Two welded corners on the carrier's front axle need stiffening, and I would like one piece to serve both. Six per machine makes thirty a year.

First corner, four pieces: a wheel motor's upright plate meets a level plate above it. The level plate reaches 82 mm in from the upright one. Two pieces share a bending moment of 2.4 kN m at each wheel. Each stands in a strip 28 mm wide at the plate's end, outside the motor's screw heads.

Second corner, two pieces: a shelf for the steering ram sticks out from the axle's upright web, and the piece stands on top of it. Measured from the corner, the ram's axis is 102 mm out and 50 mm up, and its barrel is 75 mm in diameter. It must not touch.

Both places are out in the mud.

A triangle with blunt ends suits both corners. It has one leg of 75 mm and one of 95 mm, laser cut from 15 mm S355.

At the wheel the 75 mm leg lies under the level plate and leaves 7 mm for the weld at its end. The 95 mm leg runs down the motor plate. Shared by two pieces, the moment is 2.4 / 2 = 1.2 kN m in each. It bends the narrowest section, from the corner to the sloping edge, which is 69 x 15 mm. The section modulus is 15 x 69² / 6 = about 11,900 mm³, so the stress is about 101 MPa, and S355 yields at 355 MPa. The 15 mm thickness fits the 28 mm strip.

At the shelf the ram decides the slope. With the 75 mm leg along the shelf, the sloping edge passes the barrel with 5 mm to spare. A full rectangle would run into it.

Both tips end 15 mm wide, because a sharp point would burn away under the weld. There are no holes or folds, so one cutting program makes all six.

The model, in CadQuery:

```python
"""Gusset. The origin is the corner, midway through the thickness; the 95 mm leg runs down (-y), as at the wheel. On the shelf the piece stands the other way up."""

import cadquery as cq

LUG_T = 15
GUSSET = (75, 95)

reach, drop = GUSSET
result = (
    cq.Workplane("XY")
    .polyline([(0, 0), (reach, 0), (reach, -15), (15, -drop), (0, -drop)])
    .close()
    .extrude(LUG_T / 2, both=True)
)
```
